- A skirt at one front corner of an overhead carriage. It screens that corner of the gap between the carriage and the turning head below it from a service platform.
- Datum: the carriage's lower front corner. The carriage's front is an upright 3 mm steel wall, 1360 mm long and 140 mm high.
- The head turns about an upright axis 680 mm along from the corner and 420 mm behind the front. It sweeps a radius of 530 mm.
- The carriage passes over a stop button whose head reaches up to 224 mm below the datum.
- It carries only its own weight, at up to 7 m/s². Hands can reach it during service.
- 30 a year.

Nothing loads this piece, so 3 mm S235 is enough, the same thickness as the wall that it is welded to. That keeps the weld even and the distortion small.

It laps 60 mm up the wall and hangs 190 mm below, which leaves 34 mm over the stop button. It is 350 mm long. At its inner end it comes within 534 mm of the head's axis, only 4 mm outside the swept circle. I therefore keep the full depth for just the first 120 mm, then slope the lower edge up to 70 mm below the datum. The low part stays about 700 mm from the axis.

The corners have a 6 mm radius and the cut edges are broken by 0.3 mm, because a fitter's hands can meet them. It is one flat laser-cut blank without holes.

The part in FreeCAD (millimetres):

```python
"""Carriage tab, drawn flat: from the datum corner x runs along the carriage's front, y is up and z points out from the wall."""

import FreeCAD as App
import Part
from FreeCAD import Vector

EDGE_BREAK = 0.3  # on the cut edges of sheet that hands reach
TRAY_T = 3


def prism(points, radius, z0, z1):
    corners = [Vector(x, y, z0) for x, y in points]
    solid = Part.Face(Part.makePolygon(corners + corners[:1])).extrude(Vector(0, 0, z1 - z0))
    upright = [e for e in solid.Edges if abs(e.CenterOfMass.z - (z0 + z1) / 2) < 0.01]
    return solid.makeFillet(radius, upright)


def break_edges(sheet, t, size):
    """Chamfers the cut edges on both faces of a sheet. Size 0 leaves it as cut."""
    if not size:
        return sheet
    return sheet.makeChamfer(size, [e for e in sheet.Edges if abs(e.CenterOfMass.z - t / 2) > 0.01])


def make_carriage_tab(edge=EDGE_BREAK):
    part = prism([(0, 60), (0, -190), (120, -190), (350, -70), (350, 60)], 6, 0, TRAY_T)
    return break_edges(part, TRAY_T, edge)


result = make_carriage_tab()
Part.show(result)
```
